Five shafts in a bag sealer must turn at one speed, 80 rpm, through equal gears on centres of 50.875 mm; some of them also mesh with a 35-tooth acetal gear of module 1.375 and 20 degrees, on centres of 49.5 mm. Each shaft end is 11.97 mm thick and 23 mm long, with a flat 4.97 mm from its axis, and on four of them it starts at a ball bearing whose inner ring is at least 17.1 mm across and whose housing ends flush with it; all teeth run 1 to 13 mm behind that face. The motor's rated 3 N m puts 3 / 0.0254 = 118 N on a tooth, the gears get a little grease monthly in a dry room, and 15,000 are needed a year.

Centres of 50.875 mm at module 1.375 give 37 teeth. At 15,000 a year one PA6 moulding serves all five places and runs on little grease.

Nylon swells with damp and heat, and I allow 1%. The teeth are therefore short above the pitch circle and deep below it (0.85 and 1.4 modules). That leaves 0.76 mm between tip and root, of which swelling takes 0.5 mm. Each tooth is thinned by 0.25 mm, so a pair doesn't bind.

Rim, web and hub walls are all about 2.5 mm, so the part cools evenly and stays round. The 17 mm hub stands 1 mm ahead of the teeth and touches only the bearing's inner ring.

A flat in the 12 mm bore takes the torque. An M4 set screw holds the gear endways; its thread is in a steel nut, caught in a pocket of the hub, because a thread in nylon would creep loose.

The part in CadQuery (millimetres):

```python
"""Spur gear."""

import math
import cadquery as cq

HUB_BORE = 12
HUB_FLAT = 5
DRAFT = 1.5
MODULE = 1.375
TEETH = 37
GEAR_W = 12
GEAR_L = 23
GEAR_SCREW = 18
GEAR_SCREW_HOLE = 4.2
GEAR_WEB, GEAR_NUT, GEAR_NUT_H, GEAR_ROOT, GEAR_HUB_D, GEAR_RIM = (-8.5, -6), 10.4, 3.2, 0.45, 17, 4.2
GEAR_BACKLASH = 0.25
GEAR_LAND = 8
GEAR_RELIEF = 0.1
GEAR_ADDENDUM, GEAR_DEDENDUM = 0.85, 1.4  # modules: the tips stay clear of the rounded roots when the nylon swells


def polar(r, angle):
    return r * math.cos(math.radians(angle)), r * math.sin(math.radians(angle))


def turned(profile):
    """Revolves corners (diameter, z) about z."""
    return cq.Workplane("XZ").polyline([(d / 2, z) for d, z in profile]).close().revolve(360, (0, 0), (0, 1))


def flat_bore(start, end):
    """A bore of 12 with a flat toward +x, 11 across."""
    r = HUB_BORE / 2
    y = math.sqrt(r**2 - HUB_FLAT**2)
    return (
        cq.Workplane("XY", origin=(0, 0, start))
        .moveTo(HUB_FLAT, y)
        .threePointArc((-r, 0), (HUB_FLAT, -y))
        .close()
        .extrude(end - start)
    )


def involute(module, teeth, backlash, z, rounding, inset=0):
    """The outline of a 20 degree gear, with a tooth on +x; each gap ends in an arc that is rounding deep."""
    pitch = module * teeth / 2
    base, root, tip = pitch * math.cos(math.radians(20)), pitch - GEAR_DEDENDUM * module - inset, pitch + GEAR_ADDENDUM * module - inset
    unwound = lambda r: math.degrees(math.tan(math.acos(base / r)) - math.acos(base / r))
    half = lambda r: math.degrees((math.pi * module / 2 - backlash - 2 * inset) / 2 / pitch) + unwound(pitch) - unwound(max(r, base))
    foot = root + rounding
    radii = [foot + (tip - foot) * k / 4 for k in range(5)]
    sketch = cq.Workplane("XY", origin=(0, 0, z))
    for k in range(teeth):
        a, step = 360 * k / teeth, 360 / teeth
        sketch = (
            sketch.spline([polar(r, a - half(r)) for r in radii])
            .threePointArc(polar(tip, a), polar(tip, a + half(tip)))
            .spline([polar(r, a + half(r)) for r in radii[::-1]])
            .threePointArc(polar(root, a + step / 2), polar(foot, a + step - half(foot)))
        )
    return sketch.close().val()


def gear_body(teeth, hub_end):
    """A toothed rim, a web and a hub of even walls; the teeth are straight, with a slight end relief at the front."""
    face, back, rim = -1, -1 - GEAR_W, MODULE * teeth - 2 * GEAR_RIM
    sections = [
        involute(MODULE, teeth, GEAR_BACKLASH, z, GEAR_ROOT, inset)
        for z, inset in ((back, 0), (back + GEAR_LAND, 0), (face, GEAR_RELIEF))
    ]
    body = cq.Workplane(obj=cq.Solid.makeLoft(sections, True))
    for mouth, floor, end in zip((back, face), GEAR_WEB, (">Z", "<Z")):
        recess = turned([(0, mouth), (rim, mouth), (rim - 0.3, floor), (0, floor)])
        body = body.cut(recess.faces(end).edges().fillet(1))
    (low, high), hub = GEAR_WEB, GEAR_HUB_D
    reach = hub / 2 + 1
    core = (
        turned([(0, hub_end), (hub + 0.6, hub_end), (hub + 1, low), (hub + 5, low), (hub + 5, high), (hub + 0.2, high), (hub, 0), (0, 0)])
        .edges(cq.selectors.BoxSelector((-reach, -reach, low - 0.5), (reach, reach, high + 0.5), boundingbox=True))
        .fillet(1)
    )
    return body.union(core)


def spur_gear_moulding():
    pocket, nut_seat = GEAR_NUT - GEAR_NUT_H / 2 - 0.11, 4.1 - GEAR_SCREW
    web = GEAR_WEB[0]
    # holds the set screw's nut
    boss = (
        cq.Workplane("XY", origin=(8, 0, web))
        .placeSketch(cq.Sketch().rect(10, 12).vertices().fillet(1.5))
        .extrude(-GEAR_L - web, taper=0.6)
    )
    slot = cq.Workplane("XY", origin=(pocket, 0, -GEAR_L)).rect(GEAR_NUT_H + 0.4, 7.3).extrude(web + GEAR_L, taper=0.6)
    seat = cq.Workplane("XY", origin=(pocket, 0, web)).rect(4, 1.8).extrude(nut_seat - web, taper=DRAFT)
    return gear_body(TEETH, -GEAR_L).union(boss).cut(slot).union(seat)


screw_hole = cq.Workplane("YZ").center(0, -GEAR_SCREW).circle(GEAR_SCREW_HOLE / 2).extrude(14)

result = spur_gear_moulding().cut(flat_bore(-GEAR_L, 0)).cut(screw_hole)
```
